This part holds a servo motor's front bearing and bolts the motor to a gearbox. Measure rearward from the mounting face.

- Gearbox: 80 mm square, pilot 70 h7 standing 3 mm forward, four M6 on a 90 mm circle, their 10 mm heads on our side.
- Bearing: 42 mm outer ring from 0.3 to 12.3 mm, in a pressed steel liner, 48 mm outside, from 0.6 to 10.7 mm. Stop the ring at its rear.
- Retaining disc: 64.4 mm, against a face at 0.5 mm; three M3 screws on a 58 mm circle, 4.8 mm deep.
- Frame: joint at 14 mm, bore 72 mm and 3.5 mm deep, sealed to IP67; four M4 screws at ±21.5, ±34.9 mm enter 9 mm.
- Potted winding: starts at 10 mm, radii 28.5 to 33.2 mm, and widens rearward: outside to radius 33.6 mm at 17 mm, inside to 21.6 mm at 14 mm, where a flat face runs in to 19.7 mm.

The bearing brings 520 N radially and 227 N forward; peak torque is 7.17 N m. It runs near 100 °C. We need 30,000 a year.

At 30,000 a year, an A380 die casting pays, with only the seats, joints and holes machined. The pilot and the liner's seat are turned in one chucking, and the rear spigot from the finished pilot, so shaft, gearbox and frame share an axis.

The flange is 6 mm thick. Behind it the corners are cut back round each bolt for its head. The liner sits in a hub with a wall of 2.5 to 3 mm, and a lip 1.2 mm thick stops the bearing. A ring-shaped hollow round the hub makes room for the winding.

That hollow leaves a web of 5.5 mm, too thin for the M3 holes, which are drilled 7.2 mm deep. Three pads behind the web, up to 9.5 mm from the face, keep them blind and tight.

The spigot is 3 mm long, with a groove for a 1 mm O-ring. Cored pockets lighten the thick outer wall, where the casting would otherwise be porous.

The part in build123d (millimetres):

```python
"""Front bracket."""

from functools import cache
from math import cos, radians, sin, tan
from types import SimpleNamespace as Sizes
from build123d import *

FLANGE, FLANGE_T, FLANGE_R = 80, 6, 7
FRAME_Z = 14
SKIN = 0.5  # machining stock on the castings' faces
PILOT_D, PILOT_H, RECESS_D, RECESS_Z = 69.985, 3, 65, 0.5
BOLT_CIRCLE, BOLT_HOLE, BOLT_MOUTH = 90, 7, 8.6
NECK_RELIEF_R, NECK_RIDGE_R, BRACKET_DRAFT = 5.8, 3.5, 1.5
FRONT_SPIGOT_D, SPIGOT_L, SPIGOT_PLAY = 72, 3, 0.05
GROOVE_W = 1.4
GROOVE_DEPTH = 0.78
GROOVE_AT = 0.7
TIE_X = 21.5
TIE_Y = 34.9
TIES = [(TIE_X, TIE_Y), (-TIE_X, TIE_Y), (-TIE_X, -TIE_Y), (TIE_X, -TIE_Y)]
RIDGE_POCKETS, RIDGE_POCKET_D, CORE_DRAFT = [(x, y) for x in (35.2, -35.2) for y in (21.8, -21.8)], 4.8, 2.4
TIE_TAP = Sizes(d=4, thread=10.4, depth=11.8)
PITCH = {2: 0.4, 2.5: 0.45, 3: 0.5, 4: 0.7, 5: 0.8}
PLATE_CIRCLE = 58
PLATE_TAP = Sizes(d=3, thread=6, depth=7.2)
B6004 = (20, 42, 12, 27)
NIP = 0.2  # the front bearing stands so far out of its pocket, so that the plate clamps its outer ring
FRONT_BEARING_Z = RECESS_Z - NIP
LIP_Z, LIP_D, LIP_T, LIP_ROOT_D = FRONT_BEARING_Z + B6004[2], 36, 1.2, 42.4
FRONT_LINER_D = 48
FRONT_LINER_END = 10.7


def polar(radius, angle):
    return radius * cos(radians(angle)), radius * sin(radians(angle))


def ring_of(circle, count, start):
    return [polar(circle / 2, start + 360 * k / count) for k in range(count)]


BOLTS = ring_of(BOLT_CIRCLE, 4, 45)
PLATE_SCREWS = ring_of(PLATE_CIRCLE, 3, 90)


def outline(points, plane=Plane.XY):
    """A closed sketch through corners (u, v), or (u, v, radius) where they are rounded."""
    if sum(a[0] * b[1] - a[1] * b[0] for a, b in zip(points, points[1:] + points[:1])) < 0:
        points = points[::-1]
    with BuildSketch(plane) as sketch:
        Polygon(*[p[:2] for p in points], align=None)
        for u, v, radius in (p for p in points if len(p) == 3):
            fillet(sketch.vertices().sort_by_distance((u, v, 0))[0], radius)
    return sketch.sketch


def section(points):
    """Half a section (radius, z), to be revolved about Z."""
    return outline(points, Plane.XZ)


def body_outline(half, relief_r, ridge_r, z=0):
    """The square body, its corners relieved round the heads of the flange bolts."""
    notch = FLANGE / 2
    spacing = 2 * (BOLTS[0][0] - relief_r) + notch
    with BuildSketch(Plane.XY.offset(z)) as sketch:
        Rectangle(2 * half, 2 * half)
        with GridLocations(spacing, spacing, 2, 2):
            RectangleRounded(notch, notch, relief_r, mode=Mode.SUBTRACT)
        fillet([v for v in sketch.vertices() if max(abs(v.X), abs(v.Y)) > half - 0.01], ridge_r)
    return sketch.sketch


def tapped_hole(tap):
    """A blind tapped hole from z = 0 down, with its countersunk mouth and the drill's point."""
    r, core = tap.d / 2, (tap.d - PITCH[tap.d]) / 2
    mouth = getattr(tap, "mouth", tap.d + 0.4) / 2
    with BuildPart() as hole:
        revolve(section([(0, 0), (mouth, 0), (r, r - mouth), (r, -tap.thread), (core, -tap.thread), (core, -tap.depth),
                         (0, -tap.depth - core * tan(radians(20)))]), Axis.Z)
    return hole.part


def ridge_cores(z, way, depth, lead_d, lead_depth):
    """Cored pockets in the four side ridges, and cored leads for the tie screws' holes in the other four."""
    with BuildPart() as cores:
        for places, d, deep in ((RIDGE_POCKETS, RIDGE_POCKET_D, depth), (TIES, lead_d, lead_depth)):
            with BuildSketch(Plane.XY.offset(z)):
                with Locations(*places):
                    Circle(d / 2)
            extrude(amount=way * deep, taper=CORE_DRAFT)
    return cores.part


def spigot(d, length, way):
    """Corners of a bracket's spigot, from its root to its tip, with the O-ring's groove and a lead-in."""
    r, floor = (d - SPIGOT_PLAY) / 2, d / 2 - GROOVE_DEPTH
    corners = [(r, 0), (r, GROOVE_AT), (floor, GROOVE_AT), (floor, GROOVE_AT + GROOVE_W), (r, GROOVE_AT + GROOVE_W), (r, length - 0.4), (r - 0.4, length)]
    return [(radius, way * z) for radius, z in corners]


@cache
def front_bracket_casting():
    pocket_r, web, rib_top = FRONT_LINER_D / 2, FLANGE_T, 9.5
    tip, lip = FRAME_Z + SPIGOT_L, LIP_Z + LIP_T
    with BuildPart() as part:
        with BuildSketch(Plane.XY.offset(-SKIN)):
            RectangleRounded(FLANGE, FLANGE, FLANGE_R)
        extrude(amount=FLANGE_T + SKIN, taper=BRACKET_DRAFT)
        extrude(body_outline(FLANGE / 2, NECK_RELIEF_R, NECK_RIDGE_R, -SKIN), amount=FRAME_Z + 2 * SKIN, taper=BRACKET_DRAFT)
        fillet(part.faces().sort_by(Axis.Z)[-1].edges(), 1.2)
        # pilot rim and spigot, with their stock
        revolve(section([(RECESS_D / 2 - 0.7, -SKIN), (35.6, -SKIN), (35.4, -PILOT_H - SKIN), (RECESS_D / 2 - 0.4, -PILOT_H - SKIN)]), Axis.Z)
        revolve(section([(30, FRAME_Z), (FRONT_SPIGOT_D / 2 + 0.6, FRAME_Z), (FRONT_SPIGOT_D / 2 + 0.4, tip), (30, tip)]), Axis.Z)
        # room for the end turns round the bearing's hub
        revolve(section([(0, lip), (21.5, lip), (26.5, lip - 2.9), (27, web, 1.5), (33.3, web, 1.5), (34, tip), (0, tip)]), Axis.Z, mode=Mode.SUBTRACT)
        with BuildSketch(Plane.XY.offset(web)):
            with PolarLocations(PLATE_CIRCLE / 2, 3, 90):
                Rectangle(12, 8)
        extrude(amount=rib_top - web, taper=4)
        with BuildSketch(Plane.XY.offset(web)):
            with PolarLocations(PLATE_CIRCLE / 2, 3, 30):
                Rectangle(12, 3.6)
        extrude(amount=rib_top - web, taper=4)
        add(ridge_cores(FRAME_Z + SKIN, -1, 11, TIE_TAP.d - PITCH[TIE_TAP.d] - 0.1, 8), mode=Mode.SUBTRACT)
        # small cores in the thick wall beside them
        with BuildSketch(Plane.XY.offset(FRAME_Z + SKIN)):
            with GridLocations(31, 72.4, 2, 2):
                Circle(1.8)
            with GridLocations(72.4, 31, 2, 2):
                Circle(1.8)
        extrude(amount=-10.5, taper=CORE_DRAFT, mode=Mode.SUBTRACT)
        # recess, and cored bearing pocket
        revolve(section([(0, -SKIN), (RECESS_D / 2 - 0.7, -SKIN), (RECESS_D / 2 - 0.8, RECESS_Z - SKIN), (pocket_r - 0.3, RECESS_Z - SKIN),
                         (pocket_r - 0.9, FRONT_LINER_END - 0.4, 0.8), (LIP_ROOT_D / 2 - 0.3, FRONT_LINER_END - 0.4), (LIP_ROOT_D / 2 - 0.5, LIP_Z - 0.4, 0.8),
                         (LIP_D / 2 - 0.3, LIP_Z - 0.4), (LIP_D / 2 - 0.55, lip), (0, lip)]), Axis.Z, mode=Mode.SUBTRACT)
    return part.part


PILOT_CONTOUR = [(PILOT_D / 2 - 0.4, -PILOT_H), (PILOT_D / 2, -PILOT_H + 0.4), (PILOT_D / 2, 0), (55, 0)]
RECESS_CONTOUR = [(RECESS_D / 2 + 0.3, -PILOT_H), (RECESS_D / 2, -PILOT_H + 0.3), (RECESS_D / 2, RECESS_Z),
                  (FRONT_LINER_D / 2 + 0.3, RECESS_Z), (FRONT_LINER_D / 2, RECESS_Z + 0.3), (FRONT_LINER_D / 2, FRONT_LINER_END),
                  (LIP_ROOT_D / 2, FRONT_LINER_END), (LIP_ROOT_D / 2, LIP_Z), (LIP_D / 2, LIP_Z), (LIP_D / 2, FRAME_Z)]
FRONT_SPIGOT = [(r, FRAME_Z + z) for r, z in spigot(FRONT_SPIGOT_D, SPIGOT_L, 1)]

with BuildPart() as part:
    add(front_bracket_casting())
    revolve(section([(0, FRAME_Z), (0, -5), (55, -5), *PILOT_CONTOUR[::-1], *RECESS_CONTOUR]), Axis.Z, mode=Mode.SUBTRACT)
    revolve(section([(55, FRAME_Z), *FRONT_SPIGOT, (55, FRONT_SPIGOT[-1][1])]), Axis.Z, mode=Mode.SUBTRACT)
    with Locations(Plane.YX):
        with Locations(*BOLTS):
            CounterSinkHole(BOLT_HOLE / 2, BOLT_MOUTH / 2, FLANGE_T + 1, 90)
    with Locations(*[Location((x, y, RECESS_Z), (180, 0, 0)) for x, y in PLATE_SCREWS]):
        add(tapped_hole(PLATE_TAP), mode=Mode.SUBTRACT)
    with Locations(*[(x, y, FRAME_Z) for x, y in TIES]):
        add(tapped_hole(TIE_TAP), mode=Mode.SUBTRACT)

result = part.part
```
